Four holders fix the two guide rods of a sliding thigh restraint to a 50 mm square steel post. Each rod runs parallel to the post, with its axis 22.5 mm off the post's side face, and has a 25 f7 end, 45 mm long, in each of two holders that are centred 282 mm apart. Each holder takes about 0.6 kN sideways. The rod must sit without play and in line with the other holder, yet come out endways for service. That makes 1200 a year.

The rod's distance from the post settles the outside: a round holder 45 mm across just touches the face, with its bore on the rod's axis, and leaves a groove on each side for a weld. It is turned from S235 bar, 50 mm long, to suit the 45 mm rod end.

Welding pulls a finished bore out of line. I therefore turn the bore 1 mm small, core drill and ream it to 25 mm after welding, through both holders in line, then keep powder out of it. The mouths have 0.5 mm chamfers to lead the rod in.

One M8 set screw at mid-length clamps the rod and takes up its clearance. The wall is 10 mm thick, so a 10 mm screw has thread over its whole length and doesn't stand out.

CAD program (OpenSCAD, mm):

```openscad
// Holder.

$fn = 96;

// chamfers on turned pieces
EDGE = 0.5;
SLEEVE_EDGE = 1;
ROD_D = 25;
HOLDER_D = 45;
HOLDER_LENGTH = 50;
ROD_SCREW = [8, 10];

module holder() {
    r_in = ROD_D / 2;
    r_out = HOLDER_D / 2;

    rotate_extrude()
        polygon([
            [r_in + EDGE, 0],
            [r_out - SLEEVE_EDGE, 0],
            [r_out, SLEEVE_EDGE],
            [r_out, HOLDER_LENGTH - SLEEVE_EDGE],
            [r_out - SLEEVE_EDGE, HOLDER_LENGTH],
            [r_in + EDGE, HOLDER_LENGTH],
            [r_in, HOLDER_LENGTH - EDGE],
            [r_in, EDGE]
        ]);
}

module screw_hole() {
    translate([0, 0, HOLDER_LENGTH / 2])
        rotate([0, 90, 0])
            cylinder(d = ROD_SCREW[0], h = HOLDER_D);
}

difference() {
    holder();
    screw_hole();
}
```
